- Holds a chiller's water-cooling core, guides air through it from left to right, and shelves the electronics above any leak from the core.
- Datum: bench, middle of case front; x right, y rear, z up, mm.
- Core: 6.4 kg, y 155 to 405, top z 177.7; M4 end threads at x -37 and 73, z 97.3 and 130.7. It enters from the right with fittings up to 19 across on its front, at z 114. Two 16 hexagon thermostats follow at x 18, on the thread heights.
- Fan plate threads, both ends: x/z -52/156, 93/40.
- Floor top z 11.2: M4 holes at x ±92, 4 mm pins at x -50, all at y 164 and 396.
- Hoses below: x -21 to 83, up to z 47. Drip tray under them: x -23 to 83, up to z 20.7.
- On top: 1.5 kg supply, controller, splash guard. Splash guard's holes: x -52 and 92, y 162. Supply plate's holes: x/y -51/195, -51/341, -80/388; four M4 screw heads hang below it at x -90.5 and -70.5, y 193 and 343. Controller's holes: x -35 and 71, y 176, 263 and 366. Fan cables rise at x/y -51.5/280.
- Left wall: inner face x -104, hole at y 381, z 189.
- 1,500 yearly.

A leak from the core must stay below the electronics, so the duct is a bridge: two legs and a roof at z 180 that serves as the shelf. It is punched and folded from 1.2 mm galvanised steel, which needs no paint inside the case.

The legs stand 250.6 apart, so the 250 core slides in freely. Its screws then pull each leg in by 0.3. The core weighs 63 N, about 8 N on each of eight screws.

The fittings on the core's front would hit the front leg. A slot 23.4 high, open to the right, lets them pass, and a 22 x 56 window gives room for the two thermostats.

Below z 48 both legs are cut away from x -24 to 84, to straddle the hoses and the drip tray. The feet that remain turn inward and drop over the floor's pins, which place the duct before it is screwed down.

A tab on the left reaches the side wall and steadies the duct fore and aft. The roof is punched for studs, standoffs and one cable grommet.

The model, in FreeCAD:

```python
"""Duct. Holds the core between its legs; its roof keeps the electrics above leaks"""

import FreeCAD as App
import Part
from FreeCAD import Vector
import math

WIDTH, DEPTH, BOTTOM = 210, 420, 10
T = 1.2
SKIN = 1
LIP = 18
INNER = WIDTH / 2 - SKIN
M4 = 4
M4_CLEAR = 4.5
NUT_HOLE = 5.4
OUT_X = 30
TUNNEL_W = 108
CORE_X, CORE_Y, CORE_Z = 18, 280, 114
PLATE_H = 15
PLATE_SKIN = 1
MODULE_T = 3.2
SINK_W, SINK_L, SINK_BASE = 149, 250, 10
END_SCREW_X = 55
COLD = PLATE_H / 2 + PLATE_SKIN  # faces of the modules, from the core's middle
HOT = COLD + MODULE_T
SINK_MID = HOT + SINK_BASE / 2
CORE_FRONT, CORE_REAR = CORE_Y - SINK_L / 2, CORE_Y + SINK_L / 2
DUCT_W, DUCT_TOP, FAN_FLOOR = 200, 180, 49
CORE_PLAY = 0.3  # at each end, until the screws spring the duct's legs in
DUCT_FRONT = CORE_FRONT - CORE_PLAY - T
DUCT_SCREWS = [(x, CORE_Y + y) for x in (-92, 92) for y in (-116, 116)]
DUCT_PINS = [(-50, CORE_Y + y) for y in (-116, 116)]
CORE_SCREWS = [(CORE_X + x, CORE_Z + z) for x in (-END_SCREW_X, END_SCREW_X) for z in (-SINK_MID, SINK_MID)]
TAB_SCREWS, STAY = [(-52, 156), (93, 40)], (381, DUCT_TOP + 9)
SUPPLY_AT = (-80.5, 268)
SUPPLY_SCREWS = [(x, y) for x in (-10, 10) for y in (-75, 75)]
BOARD_AT = (18, 271)
BOARD_SCREWS = [(x, y) for x in (-53, 53) for y in (-95, -8, 95)]
GUARD_STUDS, SUPPLY_STUDS = [(-52, 162), (92, 162)], [(-51, 195), (-51, 341), (-80, 388)]  # in the duct's roof
GROMMET = (-51.5, CORE_Y)
GROMMET_D = 14
UP, FORWARD, BACK, RIGHT = Vector(0, 0, 1), Vector(0, -1, 0), Vector(0, 1, 0), Vector(1, 0, 0)


def flange(start, end, way, height, t=T):
    """A square bend of inside radius t and its leg; start to end is the outer corner."""
    start, way = Vector(*start), Vector(*way)
    edge = Vector(*end) - start
    across = way.cross(edge).normalize()

    def at(x, y):
        return start + across * x + way * y

    outer = 2 * t - 2 * t * math.sqrt(0.5)
    inner = 2 * t - t * math.sqrt(0.5)
    profile = Part.Wire([
        Part.LineSegment(at(0, height), at(0, 2 * t)).toShape(),
        Part.Arc(at(0, 2 * t), at(outer, outer), at(2 * t, 0)).toShape(),
        Part.LineSegment(at(2 * t, 0), at(2 * t, t)).toShape(),
        Part.Arc(at(2 * t, t), at(inner, inner), at(t, 2 * t)).toShape(),
        Part.LineSegment(at(t, 2 * t), at(t, height)).toShape(),
        Part.LineSegment(at(t, height), at(0, height)).toShape(),
    ])
    return Part.Face(profile).extrude(edge)


def holes(places, d, way):
    """Cylinders through the sheet, from the places along way."""
    return [Part.makeCylinder(d / 2, T, Vector(*at), way) for at in places]


half, y, low = DUCT_W / 2, DUCT_FRONT, BOTTOM + T
leg = flange((half, y, DUCT_TOP), (-half, y, DUCT_TOP), (0, 0, -1), DUCT_TOP - low - 2 * T)
lip = flange((half, y, low), (-half, y, low), (0, 1, 0), LIP)
front = leg.fuse(lip)
rear = front.mirror(Vector(0, CORE_Y, 0), Vector(0, 1, 0))
roof_l = SINK_L + 2 * (CORE_PLAY - T)
roof = Part.makeBox(DUCT_W, roof_l, T, Vector(-half, CORE_Y - roof_l / 2, DUCT_TOP - T))
# a tab on the left side stays it fore and aft
tab = Part.makeBox(10, 20, T, Vector(2 * T - INNER, STAY[0] - 10, DUCT_TOP - T))
stay = flange((-INNER, STAY[0] + 10, DUCT_TOP - T), (-INNER, STAY[0] - 10, DUCT_TOP - T), (0, 0, 1), LIP)
duct = front.multiFuse([rear, roof, tab, stay]).removeSplitter()

cuts = holes([(*at, low) for at in DUCT_SCREWS], NUT_HOLE, UP)
cuts += holes([(-INNER, *STAY)], NUT_HOLE, RIGHT)
cuts += holes([(x, y, z) for x, z in CORE_SCREWS + TAB_SCREWS], M4_CLEAR, BACK)
cuts += holes([(x, CORE_REAR + CORE_PLAY + T, z) for x, z in CORE_SCREWS + TAB_SCREWS], M4_CLEAR, FORWARD)
cuts += holes([(*at, low) for at in DUCT_PINS], M4_CLEAR, UP)
# the legs straddle the hoses
cuts.append(Part.makeBox(TUNNEL_W, DEPTH, FAN_FLOOR - 1, Vector(OUT_X - TUNNEL_W / 2, CORE_Y - DEPTH / 2, 0)))
# the stubs slide in along this slot
slot = Part.makeBox(2 * SINK_W, T, 2 * HOT, Vector(half - SINK_W, y, CORE_Z - HOT))
cuts.append(slot.fuse(Part.makeBox(22, T, 56, Vector(CORE_X - 11, y, CORE_Z - 28))))

under = DUCT_TOP - T
# room for the heads
cuts += holes([(SUPPLY_AT[0] + dx, SUPPLY_AT[1] + dy, under) for dx, dy in SUPPLY_SCREWS], 10, UP)
cuts += holes([(*at, under) for at in GUARD_STUDS + SUPPLY_STUDS], M4, UP)
cuts += holes([(BOARD_AT[0] + dx, BOARD_AT[1] + dy, under) for dx, dy in BOARD_SCREWS], 4.2, UP)
cuts += holes([(*GROMMET, under)], GROMMET_D, UP)

result = duct.cut(cuts).removeSplitter()
Part.show(result)
```
